Please design the running ring of a trolley castor's wheel. The axle sits 62.5 mm above the floor. A rubber ring with an outside diameter of 86 mm is bonded inside ours and must not slide out sideways if the bond weakens.

The fork's legs are 45 mm apart, the wheel can float 0.5 mm to either side, and 3 mm must stay free. For drain grids we want at least 30 mm of width.

The ring carries 1,570 N rolling, 3,140 N standing over a weekend, and knocks from door sills. It must start easily afterwards, so no flat spots, and it must not mark floors. It should also turn on the spot without scrubbing on its edges. Damp floors, -10 to +40 C. Our plastics moulding stops at 4 mm walls. 100,000 a year.

A hard ring rolls easily and does not take a flat like a rubber tyre, and white polyamide leaves no black marks. The ring is solid PA6, 125 mm outside and 86 mm inside.

That makes a 19.5 mm section, far beyond our 4 mm moulding limit. I turn it from cast polyamide tube instead, in one chucking, so that the running face and the bore are true to each other.

The width is 36 mm, which leaves 4 mm to the leg with the wheel floated over. The running face is crowned by 1 mm, so on a flat floor the middle carries first and the edges do not scrub when the castor swivels. The edges are rounded to 3 mm for sills.

A groove 6 mm wide and 3 mm deep runs round the middle of the bore. The rubber fills it and cannot slide out sideways.

The model, in CadQuery:

```python
"""Tread."""

import cadquery as cq

WHEEL_R, WHEEL_W = 62.5, 36
SIDE = WHEEL_W / 2
TREAD_BORE_R, TREAD_CROWN, TREAD_EDGE = 43, 1, 3
LOCK_W, LOCK_DEPTH = 6, 3  # a groove in the tread's bore, which the rubber fills

edge = WHEEL_R - TREAD_CROWN
section = (
    cq.Sketch()
    .arc((edge, -SIDE), (WHEEL_R, 0), (edge, SIDE))
    .segment((TREAD_BORE_R, SIDE))
    .segment((TREAD_BORE_R, -SIDE))
    .close()
    .assemble()
    .vertices(">X")
    .fillet(TREAD_EDGE)
    .reset()
    .push([(TREAD_BORE_R, 0)])
    .rect(2 * LOCK_DEPTH, LOCK_W, mode="s")
    .reset()
)
tread = cq.Workplane("XZ").placeSketch(section).revolve(360, (0, 0, 0), (0, 1, 0))

result = tread
```
